An installer wiring a 400 V fan drive must reach the terminals and earth screw but not the live board beneath, in 20,000 drives a year at -25 to +40 °C. With x from the motor axis toward the cable glands and heights from the board's top (all in mm), terminals stand at x 29 to 43: mains, 24.8 long, about y -30, alarm, 17.3, about 0, and control, 27.3, about 30; an 8.1 earth boss rises 2.4 at 54/-23, and M4 board screws lie at 47/±51 and 54/0. M20 glands enter at y -29, 0 and 29, 19.4 up, and the housing around has a window from x 27.5 and within y ±44.5, its underside 32.4 up, a round wall of 77.7 radius, a gland wall at x 64 (71 in the middle) and two 10 mm bosses hanging to 19.9 at 62/±44.

The tray is a barrier between fingers and a live board, so it must insulate and not feed a fire: PA6-GF30 V0, injection-moulded.

Its 1.5 mm floor lies on the board. The openings clear the terminals by 0.4 mm all round, and a 9 mm hole clears the earth boss by about as much, so no finger gets past them. The walls rise 31.9 mm and end 0.5 mm under the housing, whose window therefore opens only into the tray.

Two partitions make three bays, 27 to 29 mm wide. A loose mains core could reach the alarm or control terminals only over the partitions' tops. The bays are open toward the glands, so cables and gland ends enter straight, and two corners are cut away for the hanging bosses.

Two ears outside the bays and one hole in the middle bay take the board's own screws. The walls taper from 1.8 to about 1.3 mm so that they leave the mould, with 0.8 mm radii at their inner feet.

CAD program (CadQuery, mm):

```python
"""Terminal tray. It shuts the terminals off from the drive, in a bay each for mains, alarm and control. z = 0 lies 36.6 mm below the board's top."""

import cadquery as cq

case_r = 82
wall = 3
flat_x = 69.5
pad_x = 76.5
pad_half = 13.5
gland_pitch = 29
gland_wall = 5.5
ledge_z = 72
lid_thread = 11
lid_screws = [(x, side * y, z) for x, y, z in ((13, 44, 82), (62, 44, 78)) for side in (1, -1)]
board_z = 35
board_thick = 1.6
tray_screws = [(47, 51), (54, 0), (47, -51)]
earth_at = (54, -23)
tray_x, tray_half, tray_wall, tray_floor, tray_fillet = 27.5, 44.5, 1.8, 1.5, 0.8
terminal_x, terminals = (29, 43), ((-30, 24.8), (0, 17.3), (30, 27.3))  # middle and length: mains, alarm, control
board_top = board_z + board_thick


def box_plan(x0, x1, y0, y1, radius):
    return (
        cq.Sketch()
        .push([((x0 + x1) / 2, (y0 + y1) / 2)])
        .rect(x1 - x0, y1 - y0)
        .reset()
        .vertices()
        .fillet(radius)
    )


def drafted(plan, z0, z1, draft=0):
    """A plan at z0, drawn to z1 and narrowing on the way."""
    return cq.Workplane("XY", origin=(0, 0, z0)).placeSketch(plan).extrude(z1 - z0, taper=draft)


def tray_plan(grow=0):
    return box_plan(tray_x - grow, 100, -tray_half - grow, tray_half + grow, 0.8 + grow)


def round_foot(body, radius):
    return body.faces("<Z").edges().fillet(radius)


floor, top, part_y = board_top + tray_floor, ledge_z - wall - 0.5, gland_pitch / 2
tray_r = case_r - wall - 1.7

# outer walls
x0, x1 = tray_x - tray_wall, flat_x - gland_wall - 0.2
wall_plan = (
    cq.Sketch()
    .circle(tray_r)
    .push([((x0 + x1) / 2, 0)])
    .rect(x1 - x0, 2 * (tray_half + tray_wall), mode="i")
    .reset()
    .vertices("<X")
    .fillet(0.8 + tray_wall)
)
part = drafted(wall_plan, floor, top, 0.5)

# a bay for each terminal
edges = (-tray_half - tray_wall / 2, -part_y, part_y, tray_half + tray_wall / 2)
for y0, y1 in zip(edges, edges[1:]):
    bay = drafted(box_plan(tray_x, 100, y0 + tray_wall / 2, y1 - tray_wall / 2, 1.2), floor, top, -0.5)
    part = part.cut(round_foot(bay, tray_fillet))

for x, y, _ in lid_screws[2:]:  # room for the housing's bosses
    part = part.cut(drafted(box_plan(x - 5.6, x + 9, y - 9, y + 9, 1), ledge_z - lid_thread - 5.2, top, -1))

# floor, stepped to follow the gland faces
half = [
    (pad_x - gland_wall, pad_half - gland_wall / 2),
    (flat_x - gland_wall, pad_half + 2.5 - gland_wall / 2),
    (flat_x - gland_wall, 70),
    (0, 70),
]
base = (
    cq.Workplane("XY", origin=(0, 0, board_top))
    .polyline(half + [(x, -y) for x, y in half[::-1]])
    .close()
    .extrude(tray_floor)
    .edges("|Z")
    .edges(cq.selectors.BoxSelector((60, -20, 0), (80, 20, 100)))
    .fillet(1.5)
    .intersect(cq.Workplane("XY", origin=(0, 0, board_top)).circle(tray_r).extrude(tray_floor))
    .intersect(round_foot(drafted(tray_plan(tray_wall), board_top, top), tray_floor))
)
part = part.union(base)

# screw lugs
for x, y in tray_screws[::2]:
    part = part.union(
        cq.Workplane("XY", origin=(x, 0.9 * y, board_top))
        .slot2D(0.2 * abs(y) + 11, 11, 90)
        .extrude(tray_floor)
    )

# openings for the terminals, the screws and the earth
cut_top = board_top + tray_floor + tray_fillet
for y, length in terminals:
    opening = box_plan(
        terminal_x[0] - 0.4, terminal_x[1] + 0.4, y - length / 2 - 0.4, y + length / 2 + 0.4, 0.3
    )
    part = part.cut(drafted(opening, board_top, cut_top))
holes = (
    cq.Workplane("XY", origin=(0, 0, board_top))
    .pushPoints(tray_screws)
    .circle(4.5 / 2)
    .extrude(cut_top - board_top)
)
earth_hole = (
    cq.Workplane("XY", origin=(0, 0, board_top))
    .pushPoints([earth_at])
    .circle(9 / 2)
    .extrude(cut_top - board_top)
)
part = part.cut(holes).cut(earth_hole)

result = part
```
